- One of two blades of a drone propeller that turns anticlockwise seen from above. It folds for transport and swings out by itself when the motor starts.
- Datum: its pivot, 11 from the propeller's axis; x outward.
- Pivot pin: 3.5, upright. The gap between hub and cover plate is 5.1 high, and a spring washer takes 0.4 of it at the top.
- It folds 93° both ways. There it should stop against a block on the hub, 6 wide, whose face lies 5.64 inward of the pivot.
- Propeller diameter: 284.
- Hover: 3.5 N from the pair at 4,000 rpm. Full thrust: 7.2 N, 6,000 rpm at most.
- Dry weather, 0 to 40 °C, with the odd strike on grass.
- 80,000 a year.

Thin, twisted and wanted in large numbers, the blade is moulded in glass-filled nylon, which is stiff yet survives a brush with grass.

It runs 131 mm from its pivot. A neck about 10 mm wide clears the hub, then a steep shoulder widens it to a 35 mm chord at 28 mm. From there it tapers to 14 near the tip. The pitch angle falls from 19° at the widest place to about 9° near the tip, because the outer part moves faster. Edges are 0.9 mm thick so that the mould fills.

At 4.5 cm³ the blade weighs about 6 g. With its centre 63 mm from the axis it pulls 150 N at 6,000 rpm, or 5 MPa in the neck. Half of the full thrust, 3.6 N acting some 74 mm further out, adds about 20 MPa of bending.

The root's boss is 4.7 high and fills the gap under the washer. Its heel has flat flanks 5.5 from the pivot, which meet the hub's block at 93°.

CAD program (CadQuery, mm):

```python
"""Anticlockwise blade."""

import math
import cadquery as cq

HUB_Z = (4.4, 6.4, 11.5, 13.5)
BLADE_NECK = 11
NECK_T = 3.6
HEEL = 4.5
BLADE_PIN = 3.5
WAVE_WASHER = (3.7, 7, 0.4)
BLADE_ROWS = [(3, 5.2, 0, -5.2, 0, 3, 3.3, 0), (11, 5.2, 0, -5.2, 0, 2.8, 3.2, 0), (14.5, 6, 0.3, -5.7, -0.4, 2.2, 2.9, 0.1), (17, 9, 1.8, -8, -1.9, 1.4, 2.6, 0.6),
              (20, 12, 3, -13.2, -5, 1, 2.4, 1.1), (23.5, 13, 3.3, -18.8, -7.9, 0.9, 2.2, 1.3), (28, 13, 3.2, -20.4, -8.5, 0.9, 2, 1.4), (36, 12.6, 2.8, -19.8, -8, 0.9, 1.9, 1.4),
              (66, 10.8, 1.3, -16.4, -5.8, 0.9, 1.6, 1.1), (102, 7.8, 0, -11.4, -3.9, 0.9, 1.2, 0.7), (123, 5.8, -0.7, -8.4, -3, 0.9, 1.1, 0.4),
              (128, 4.6, -0.9, -7.2, -2.7, 0.9, 1.1, 0.3), (131, 1.6, -1.4, -4.4, -2.3, 0.9, 1, 0.1)]
BLADE_STEPS = 54


def blade_section(row, hand):
    x, y0, z0, y1, z1, edge, thick, camber = row
    lead, trail = cq.Vector(x, hand * y0, z0), cq.Vector(x, hand * y1, z1)
    crest, up = lead * 0.58 + trail * 0.42 + cq.Vector(0, 0, camber), cq.Vector(0, 0, 0.5)
    upper, lower = ([lead + way * edge, crest + way * thick, trail + way * edge] for way in (up, up * -1))
    return cq.Wire.assembleEdges([
        cq.Edge.makeSpline(upper, parameters=[0, 0.42, 1]),
        cq.Edge.makeLine(upper[2], lower[2]),
        cq.Edge.makeSpline(lower[::-1], parameters=[0, 0.58, 1]),
        cq.Edge.makeLine(lower[0], upper[0]),
    ])


def blade_rows():
    """The rows at close, even steps along the edge, on curves that never overshoot them."""
    rows = BLADE_ROWS
    steps = [math.hypot(b[0] - a[0], b[3] - a[3]) for a, b in zip(rows, rows[1:])]
    rates = [[(v - u) / h for u, v in zip(a, b)] for a, b, h in zip(rows, rows[1:], steps)]
    slopes = [rates[0], *([2 * p * q / (p + q) if p * q > 0 else 0 for p, q in zip(a, b)] for a, b in zip(rates, rates[1:])), rates[-1]]
    even = []
    for i in range(BLADE_STEPS + 1):
        s, k = i * sum(steps) / BLADE_STEPS, 0
        while k < len(steps) - 1 and s > steps[k]:
            s, k = s - steps[k], k + 1
        t, h = s / steps[k], steps[k]
        even.append([(1 + 2 * t) * (1 - t) ** 2 * a + t * (1 - t) ** 2 * h * p + t * t * (3 - 2 * t) * b + t * t * (t - 1) * h * q for a, b, p, q in zip(rows[k], rows[k + 1], slopes[k], slopes[k + 1])])
    return even


hand = 1

height = HUB_Z[2] - HUB_Z[1]
radius = BLADE_NECK / 2
heel_y = math.sqrt(radius**2 - HEEL**2)

neck = (
    cq.Workplane("XY")
    .moveTo(0, radius)
    .threePointArc((-radius, 0), (0, -radius))
    .lineTo(HEEL, -radius)
    .lineTo(HEEL, -heel_y)
    .threePointArc((radius, 0), (HEEL, heel_y))
    .lineTo(HEEL, radius)
    .close()
    .extrude(NECK_T / 2, both=True)
)
boss = (
    cq.Workplane("XY", origin=(0, 0, -height / 2))
    .circle((BLADE_NECK - 1.6) / 2)
    .extrude(height - WAVE_WASHER[2])
)
pin_hole = cq.Workplane("XY").circle((BLADE_PIN + 0.15) / 2).extrude(height, both=True)

loft = cq.Solid.makeLoft([blade_section(row, hand) for row in blade_rows()])
aerofoil = cq.Solid.makeSolid(loft.Shells()[0])

result = neck.union(boss).union(cq.Workplane(obj=aerofoil)).cut(pin_hole)
```
